Dusty air passes from a floating roller housing into a removable bin, and this part closes the gap between them. Datum: the floor under the robot's centre; y back, z up, in mm.

The housing's neck is a rectangle, x ±30 and z 20 to 38, with 5 mm corners; it ends at y 50. The bin's front wall stands at about y 58.4, with an opening of x ±26 and z 25 to 39. The bin slides in from behind and must not snag.

The housing turns by 4° about an axis at y −40, z 30, which lifts the neck's end by about 6 mm. The joint has to stay closed throughout, against 5 kPa of suction. Hair and grit pass through. 300,000 a year.

A foam ring would drag and tear as the neck rises, so I use a soft lip that slides on the bin's wall. Silicone stays supple, and rubber moulding forms the collar and the lip in one piece.

The collar grips the last 4 mm of the neck. It is 1.65 mm thick and 0.25 mm a side too small. That stretches it by only 1.6 mm in 147, or 1.1%: with silicone at 2 MPa, a hoop tension of 0.14 N, 0.9 N of pressure on the neck in all, and some 0.4 N of friction. The bent lip can push harder than that, and the neck has no stop, so with the stretch alone the bin could shove the collar along the neck and use up the lip's contact. I therefore bond the collar to the neck all round, over the full 4 mm, with neutral-cure silicone adhesive, which suits both the silicone and the housing's ABS. Even at 0.1 MPa, these 590 mm² hold 59 N. The collar is spread as it goes on, so that it doesn't wipe the adhesive off; its stretch then keeps it in place while the bond cures, for about a day, before the bin is put in.

The lip flares outward and thins to 0.8 mm. Its free edge reaches y 60, and the bin bends it back by about 1.6 mm. The flare comes from the float: the lower lip starts 8.6 mm below the bin's opening, and at full lift its edge has risen by 7 mm, so it still covers. The upper edge tilts away by about 1 mm and keeps some 0.7 mm of contact.

The model, in build123d:

```python
"""Mouth seal. A collar on the housing's neck, with a thin lip that the bin bends back by about 1.6"""

import math
from build123d import *

NECK_X, NECK_Z, NECK_END = 30, (20, 38), 50
BIN_Y = 58


def outline(*corners):
    """A face through corners (x, y), or (x, y, radius) where a corner is round."""
    points, spans, edges = [Vector(*c[:2]) for c in corners], [], []
    for i, (corner, p) in enumerate(zip(corners, points)):
        if len(corner) < 3 or not corner[2]:
            spans.append((p,))
            continue
        a, b = (points[i - 1] - p).normalized(), (points[(i + 1) % len(points)] - p).normalized()
        half, r = math.radians(a.get_angle(b)) / 2, corner[2]
        spans.append((p + a * (r / math.tan(half)), p + (a + b).normalized() * (r / math.sin(half) - r), p + b * (r / math.tan(half))))
    for span, following in zip(spans, spans[1:] + spans[:1]):
        if len(span) == 3:
            edges.append(Edge.make_three_point_arc(*span))
        if (span[-1] - following[0]).length > 1e-6:
            edges.append(Edge.make_line(span[-1], following[0]))
    face = Face(Wire(edges))
    return face if face.normal_at().Z > 0 else -face


def block(x0, x1, y0, y1, r=0):
    return outline((x0, y0, r), (x1, y0, r), (x1, y1, r), (x0, y1, r))


def grown(box, by):
    return box[0] - by, box[1] + by, box[2] - by, box[3] + by


neck = (-NECK_X, NECK_X, *NECK_Z)
rings = lambda rows: [Plane.XZ.offset(-y).location * block(*grown(neck, more), 5 + more) for y, more in rows]
with BuildPart() as seal:
    # The first 4 mm are bonded to the neck all round, with neutral-cure silicone adhesive
    loft(rings([(NECK_END - 4, 1.4), (NECK_END + 2, 1.4), (BIN_Y + 2, 4.4)]), ruled=True)
    loft(rings([(NECK_END - 4, -0.25), (NECK_END + 2, -0.25), (NECK_END + 3, 0.9), (BIN_Y + 2, 3.6)]), ruled=True, mode=Mode.SUBTRACT)

result = seal.part
```
